This arm links a gimbal's pan joint to its roll joint and carries the wires between them. Datum: where the upright pan axis crosses the level roll axis.

The pan joint's cup opens downward; its floor is 110 mm up. The roll joint's cup opens rearward; its floor is 92 mm behind. Both cups are 12 mm deep and 39 mm across, with a notch 18.1 mm wide that starts 10.5 mm from the joint's axis and runs out to the rear in the pan joint, and upward in the roll joint. In each floor, on the notch's side, are two M2.5 threads, 14.5 mm from the axis and 4.5 mm either side of the notch's centre line.

The camera swings within 86 mm of a point on the roll axis 34 mm ahead of the datum. A 2.2 mm bundle of wires passes from cup to cup and must be laid in from the side.

About 0.8 kg hangs from the arm, centred under the pan axis; allow 3 g. Outdoors, 120 a year.

The load is 0.8 × 9.81 × 3 = 24 N at up to 98 mm, or 2.3 N m. The arm has to be stiff and true between two joints, so it is milled in one piece from 6061.

Its section is 12 × 18 mm, which fills each cup's depth and fits its notch. A channel 6 mm wide, open at one side, takes the wires and runs out into both cups. In the end legs it leaves 4.5 mm on the side that seats on the joints, and 1.5 mm at floor and far side. Inside the cups the far side is gone: 55 mm³ of modulus is left at the screw holes, so the stress is 42 MPa.

Two short straight legs enter the cups, and a diagonal joins them. It is 86 mm long where a square corner would take 122 mm, and still passes 31 mm clear of the swinging camera. Two M2 threads in the thick wall take a lid over the channel.

CAD program (CadQuery, mm):

```python
"""Pan arm. From the datum, x runs to the rear and y up; in TILT_Y, ROLL_Y, TILT_Z and PAN_Z, Y is to the rear and Z is the height over the ground. SMALL_BEARING_Z is measured from a joint's rear rim."""

import math
import cadquery as cq

CLEAR = {2: 2.4, 2.5: 2.9, 3: 3.4, 4: 4.5}
CORE = {2: 1.6, 2.5: 2.05, 3: 2.5, 4: 3.3}
TILT_Y, TILT_Z = -34, 201  # the camera hangs ahead of the pan axis, and balances the roll joint and the arms behind it
PAN_Z, ROLL_Y = 345, TILT_Y + 138  # the rear rims of the joints
JOINT_L = 46
CUP_D = 39
CUP_H = 12
LINK_W, TONGUE_T, TONGUE_R, TONGUE_HOLES = 18, 4.5, 10.5, [(14.5, -4.5), (14.5, 4.5)]
CHANNEL_W = 6
LINK_FLOOR = 1.5
LID_SCREW = 26
PAN_KNEE = (36, 44)  # where the cranked arm leaves its straight legs


def drill_point(d, angle=118):
    return d / 2 / math.tan(math.radians(angle / 2))


def tapped(d, depth, drilled):
    """A blind tapped hole, downward from z = 0."""
    r = CORE[d] / 2
    return (
        cq.Workplane("XZ")
        .polyline([(0, 0), (d / 2, 0), (d / 2, -depth), (r, -depth), (r, -drilled), (0, -drilled - drill_point(2 * r))])
        .close()
        .revolve(360, (0, 0), (0, 1))
    )


BELL_FLOOR = JOINT_L - CUP_H
RIM_THREAD = (5, 7)
CHANNEL_SHIFT = TONGUE_T + CHANNEL_W / 2 - CUP_H / 2

x, y = ROLL_Y - CUP_H, PAN_Z - BELL_FLOOR - TILT_Z


def crank_line(start, shift=0):
    kx, ky = PAN_KNEE
    cx, cy = x + CUP_H / 2 + shift, y - CUP_H / 2 - shift
    return [(start, cy), (kx + shift, cy), (cx, ky - shift), (cx, start)]


def band(line, width, radius, bottom, height):
    """A strip along a line of three legs, with round knees."""
    points = [cq.Vector(*p) for p in line]
    normals = [(b - a).normalized().cross(cq.Vector(0, 0, 1)) for a, b in zip(points, points[1:])]
    mitres = [normals[0], *((a + b) * (1 / (1 + a.dot(b))) for a, b in zip(normals, normals[1:])), normals[-1]]
    left, right = ([(p + m * (s * width / 2)).toTuple()[:2] for p, m in zip(points, mitres)] for s in (1, -1))
    return (
        cq.Workplane("XY", origin=(0, 0, bottom))
        .polyline(left + right[::-1])
        .close()
        .extrude(height)
        .edges("|Z and (not <X) and (not <Y)")
        .fillet(radius)
    )


def crank_channel():
    """The cable channel, which opens into the cup at each end."""
    bottom, height = LINK_FLOOR - LINK_W / 2, LINK_W - LINK_FLOOR
    start, length = TONGUE_R - 4, CUP_D / 2 - TONGUE_R + 4
    return (
        band(crank_line(start, CHANNEL_SHIFT), CHANNEL_W, 3, bottom, height)
        .union(
            cq.Workplane("XY", origin=(start, y - TONGUE_T - CUP_H, bottom))
            .box(length, CUP_H, height, centered=False)
        )
        .union(
            cq.Workplane("XY", origin=(x + TONGUE_T, start, bottom))
            .box(CUP_H, length, height, centered=False)
        )
    )


lid_screws = [(LID_SCREW, y - TONGUE_T / 2), (x + TONGUE_T / 2, LID_SCREW)]

arm = band(crank_line(TONGUE_R), CUP_H, 6, -LINK_W / 2, LINK_W).cut(crank_channel())
for px, py in lid_screws:
    arm = arm.cut(tapped(2, *RIM_THREAD).translate((px, py, LINK_W / 2)))
for plane, origin in (("XZ", (0, y, 0)), ("YZ", (x, 0, 0))):
    arm = arm.cut(
        cq.Workplane(plane, origin=origin)
        .pushPoints(TONGUE_HOLES)
        .circle(CLEAR[2.5] / 2)
        .extrude(TONGUE_T + 1)
    )

result = arm
```
